Small part, two crossed hinges: it joins a robot's forearm to its hand, and the hand swings ±45° about each axis.

Datum: the upper axis, which runs along y; z up. The lower axis runs along x at z -11. Both pins are 4 mm hardened steel and fixed in the neighbours, so this piece turns on them.

The forearm ends in a tongue 8 thick (y ±4) and 10 wide, whose rounded tip reaches z -5. Its pin is 16 long. The hand has a slot 10.1 wide (x ±5.05), with its floor 10 below the lower axis and a radius of 3 in the floor's corners.

Two actuators beside the joint push or pull with up to 210 N each. Hand and load add 35 N, and the forearm may twist the joint with 10 N m. Nobody will grease it. 2,000 a year, for indoor use.

The piece is milled from phosphor bronze, but it can't be its own bearing: this bronze runs well on hardened pins only with a lubricant, and dry it wears until the wrist is slack. So both holes are reamed to 5.52 for pressed-in bushes 4 x 5.5 with a PTFE lining: one 3 long in each ear, and two 4 long in the lower hole, flush with its ends. In their usual seat of 5.5 they could pinch the pins, which to m6 are up to 0.012 over 4.

The pull adds up to 2 x 210 + 35 = 455 N. Two ears, each 3.95 thick, straddle the tongue, and their bushes bear on the upper pin with 455 / (4 x 6) = 19 MPa. The two on the lower pin get 455 / (4 x 8) = 14 MPa.

The slot between the ears is 8.1 wide and goes down to z -6.2, so the middle of the tongue's tip is free by 1.2. The tip's edges are square, so the slot's floor corners have a radius of only 1 and begin at z -5.2, just below them. A radius of 1.7 would foul them by 0.02, or by 0.07 when the tongue lies against an ear. Between the slot's floor and the lower hole 2.0 mm of bronze remains. The 10 N m of twist pushes the ears opposite ways with 10,000 / 12 = 830 N each. That bends their roots at 830 x 6.2 / (3.95 x 10² / 6) = 78 MPa. It also presses on the bores far harder than the pull does: with 830 / (4 x 3) = 69 MPa in the ears' bushes, and with 6 x 10,000 / (4 x 10²) = 150 MPa at the ends of the lower hole, where the pin tilts. Lined bushes take about 250 MPa at rest and 140 running, as a mean over bore x length. The lower two, 6 apart from middle to middle, get 10,000 / 6 / (4 x 4) = 104 MPa by that measure, so the wrist may also move under the full twist. Their outer ends, at 150, wear first.

The ears' tops are rounded about the upper pin. The lower corners have a radius of 7.5, so at 45° they reach only 6.8 below the lower axis. That is clear of the slot's floor at 10, and by 0.2 of its rounded corners, which begin at 7.

The part in build123d (millimetres):

```python
"""Wrist knuckle."""

import math
from build123d import *

WRIST_STEP = 11  # between the two wrist axes
X = Vector(1, 0, 0)
Y = Vector(0, 1, 0)
UNDER = (Align.CENTER, Align.CENTER, Align.MAX)
CUT, COMMON = Mode.SUBTRACT, Mode.INTERSECT


def symmetric(*corners):
    """A whole outline from its half on the positive side of the first axis."""
    return [*corners, *((-u, *rest) for u, *rest in corners[::-1] if u)]


def figure(*corners):
    """A flat outline through corners (u, v) or (u, v, radius)."""
    if sum(a[0] * b[1] - a[1] * b[0] for a, b in zip(corners, corners[1:] + corners[:1])) < 0:
        corners = corners[::-1]
    points, turns = [Vector(*c[:2]) for c in corners], []
    for k, (corner, p) in enumerate(zip(corners, points)):
        a, b = (points[k - 1] - p).normalized(), (points[(k + 1) % len(points)] - p).normalized()
        radius, half = sum(corner[2:]), math.acos(a.dot(b)) / 2
        reach = radius / math.tan(half)
        turns.append((p + a * reach, p + (a + b).normalized() * radius * (1 / math.sin(half) - 1), p + b * reach))
    edges = []
    for (start, middle, end), following in zip(turns, turns[1:] + turns[:1]):
        if (end - start).length > 1e-6:
            edges.append(Edge.make_three_point_arc(start, middle, end))
        if (following[0] - end).length > 1e-6:
            edges.append(Edge.make_line(end, following[0]))
    return Face(Wire(edges))


def slab(outline, axis, start, end, mode=Mode.ADD):
    """Extrudes an outline from start to end along X (drawn in y, z), Y (in x, z) or Z (in x, y)."""
    plane = Plane.YZ if axis is X else Plane.XZ if axis is Y else Plane.XY
    extrude((plane * outline).translate(axis * start), amount=end - start, dir=axis, mode=mode)


def drill(plane, spots, d, depth):
    """Holes down from a face."""
    with Locations(*(plane.location * Pos(*spot) for spot in spots)):
        Cylinder(d / 2, depth, align=UNDER, mode=CUT)


def front(y):
    """A face at y that looks to -y; its spots are (x, z)."""
    return Plane.XZ.offset(-y)


def flank(x):
    """A face at x that looks outward; its spots are (y, z)."""
    return Plane.YZ.offset(x)


BUSH_SEAT, TONGUE_HALF = 5.52, 4  # pressed-in bushes 4 x 5.5 run on the pins; 0.02 over their usual seat, lest they pinch

with BuildPart() as knuckle:
    slab(figure((-5, 5, 5), (5, 5, 5), (5, -WRIST_STEP - 6), (-5, -WRIST_STEP - 6)), Y, -8, 8)
    slot = TONGUE_HALF + 0.05
    slab(figure(*symmetric((slot, -6.2, 1), (slot, 6), (8, 6), (8, -WRIST_STEP - 6, 7.5))), X, -5, 5, COMMON)
    drill(front(-8), [(0, 0)], BUSH_SEAT, 16)
    drill(flank(5), [(0, -WRIST_STEP)], BUSH_SEAT, 10)

result = knuckle.part
```
